Background: a giant spider figure has three glossy dark eyes on each side of its soft foam crown. This is the smaller, middle one.

- It sits on a gently domed foam surface, about 28 mm thick there, and is glued in.
- Its neighbours are 32 mm across, with centres at least 47 mm away. It should look clearly smaller.
- Visitors stand close and may pick at it, so it needs a hold deeper than its rim.
- No gap may show round the rim.
- It should catch the light from all sides and stay glossy when wiped.
- Yearly need: 80.

Black acrylic polishes to a deep gloss, and the shape is round about one axis, so it is turned from bar. At 80 a year that avoids a mould.

The dome is 27 mm across, clearly less than its 32 mm neighbours, and 12 mm high. Its radius is 13.6 mm, so it is nearly a half ball and shows a highlight from most directions.

A stem, 8 mm across and 10 long, is turned in one with the dome. It gives the glue a hold well below the surface and uses less than half of the foam's thickness. A 0.5 mm chamfer leads it into its hole. The underside of the dome is flat, and pressed slightly into the soft foam it closes the gap round the rim.

The part in CadQuery (millimetres):

```python
"""Small eye."""

import math
import cadquery as cq

d, high = 27, 12  # across, high
stem, long = 8, 10
LEAD_IN = 0.5

eye_dome_r = (d * d / 4 + high * high) / (2 * high)
half_way = math.atan2(d / 2, eye_dome_r - high) / 2  # from the top of the dome to the middle of its arc

result = (
    cq.Workplane("XZ")
    .moveTo(0, high)
    .lineTo(0, -long)
    .lineTo(stem / 2 - LEAD_IN, -long)
    .lineTo(stem / 2, LEAD_IN - long)
    .lineTo(stem / 2, 0)
    .lineTo(d / 2, 0)
    .threePointArc(
        (eye_dome_r * math.sin(half_way), high - eye_dome_r + eye_dome_r * math.cos(half_way)),
        (0, high),
    )
    .close()
    .revolve(360, (0, 0), (0, 1))
)
```
